In a toy gear motor this carrier takes torque from a slipping acetal gear to the output disc, up to 48 mN m at 108 rpm; z runs outward from the plane where the gear's step bears on it. Inward, the gear has a 4.74 mm seat with its floor at z -3.85, and a 1 mm steel pin must be held fast with its end at z 0.35; outward, the gear's drum has a 6.8 mm bore up to z 3.35, into which two opposed nylon pawls, each 1.9 mm wide and 2.5 mm high, are pushed by a 1.8 mm spring across the axis. The housing's bore is 9.7 mm up to z 4.45 and 6.55 mm beyond, and must keep the carrier in, while the disc comes on from outside with a socket 4.05 mm across and 3.25 mm over two flats, which runs from z 4.45 to its floor at z 8.15, and is held by a 1.6 mm tapping screw. Yearly need: 40,000, greased.

Spindle, body, flange and stub lie on one axis, so I stack them in a single acetal moulding. It slides well on the nylon pawls. The gear is acetal too, a pair that wears and squeaks when dry, so there it relies on the grease; it turns in the gear only while the clutch slips.

The 4.6 mm spindle is 3.25 mm long and stops 0.6 mm short of the seat's floor. That leaves its end free for the injection gate, and the shoulder takes the thrust. A 0.97 mm bore, 3.6 mm deep, grips the pin.

The 6.6 mm body has one tunnel right through, 2.02 x 2.62 mm at the middle, which guides both pawls with the spring between them. Two slides form it from opposite sides. The 8.6 mm flange can't pass the 6.55 mm bore, so the output stays in the case.

The stub matches the disc's flats. Each flat bears on one half of its width, about 0.8 mm off the middle, so at 48 mN m it pushes with 48 / (2 x 0.8) = 30 N on 1.2 x 3.4 mm, clear of the end's chamfer, a mean of 7.4 MPa. A 1.3 mm pilot in its end takes the screw.

The model, in build123d:

```python
"""Ratchet. The pawls' carrier: its spindle grips the main pin, its flange keeps the output in the case, and its stub drives the output disc by two flats.

The part is built with its shoulder on z = 0, the brief's datum; the constants that end in _Z count from the motor's inner face, 16.35 mm further inward."""

import math
from build123d import *

DRAFT = 0.6
SLOPE = math.tan(math.radians(DRAFT))
CASE_PILOT = 1.3
PIN_PRESS = 0.97
MAIN_PIN_Z = 6.7
MAIN_PIN_L = 10
CLUTCH_Z = 11.6
CLUTCH_FLOOR = 0.9
PAWL_W = 1.9
PAWL_H = 2.5
PAWL_PLAY = 0.12
RATCHET_Z, RATCHET_D, FLANGE_Z, FLANGE_T, FLANGE_D = 16.35, 6.6, 19.8, 0.9, 8.6
PAWL_Z = FLANGE_Z - (PAWL_H + PAWL_PLAY) / 2
STUB_D, STUB_FLATS, PILOT_DEPTH = 4, 3.2, 4.1
GATE_ROOM = 0.6  # the ratchet's shoulder takes the thrust, and its spindle's end, which carries the gate, stands this far off the clutch gear's floor
SPINDLE_Z = CLUTCH_Z + CLUTCH_FLOOR + GATE_ROOM
SPINDLE_D = 4.6
DISC_Z = 24.5
LEAD_IN = 0.3
UP = (Align.CENTER, Align.CENTER, Align.MIN)
DOWN = (Align.CENTER, Align.CENTER, Align.MAX)
SIDES = (1, -1)


def level(z):
    return Plane.XY.offset(z)


def stub_outline(play=0):
    with BuildSketch() as outline:
        Circle(STUB_D / 2 + play)
        Rectangle(2 * STUB_D, STUB_FLATS + 2 * play, mode=Mode.INTERSECT)
    return outline.sketch


def pawl_way(side, length=FLANGE_D / 2):
    """One half of the tunnel through the ratchet, which guides a pawl."""
    with BuildPart() as tunnel:
        with BuildSketch(Plane((0, 0, PAWL_Z - RATCHET_Z), x_dir=(0, 1, 0), z_dir=(side, 0, 0))):
            Rectangle(PAWL_W + PAWL_PLAY, PAWL_H + PAWL_PLAY)
        extrude(amount=length, taper=-DRAFT)
    return tunnel.part


flange, length, spindle = FLANGE_Z - RATCHET_Z, DISC_Z - RATCHET_Z, RATCHET_Z - SPINDLE_Z
with BuildPart() as part:
    Cone(SPINDLE_D / 2 - spindle * SLOPE, SPINDLE_D / 2, spindle, align=DOWN)
    chamfer(part.edges().sort_by(Axis.Z)[0], LEAD_IN)
    Cone(RATCHET_D / 2, RATCHET_D / 2 + flange * SLOPE, flange, align=UP)
    with Locations((0, 0, -spindle)):
        Cylinder(PIN_PRESS / 2, MAIN_PIN_Z + MAIN_PIN_L - SPINDLE_Z, align=UP, mode=Mode.SUBTRACT)
        Cone(PIN_PRESS / 2 + LEAD_IN, PIN_PRESS / 2, LEAD_IN, align=UP, mode=Mode.SUBTRACT)
    with Locations((0, 0, flange)):
        Cylinder(FLANGE_D / 2, FLANGE_T, align=UP)
    with BuildSketch(level(flange)):
        add(stub_outline())
    extrude(amount=length - flange)
    chamfer(part.faces().sort_by(Axis.Z)[-1].edges(), LEAD_IN)
    add([pawl_way(s) for s in SIDES], mode=Mode.SUBTRACT)
    with Locations((0, 0, length)):
        Cylinder(CASE_PILOT / 2, PILOT_DEPTH, align=DOWN, mode=Mode.SUBTRACT)

result = part.part
```
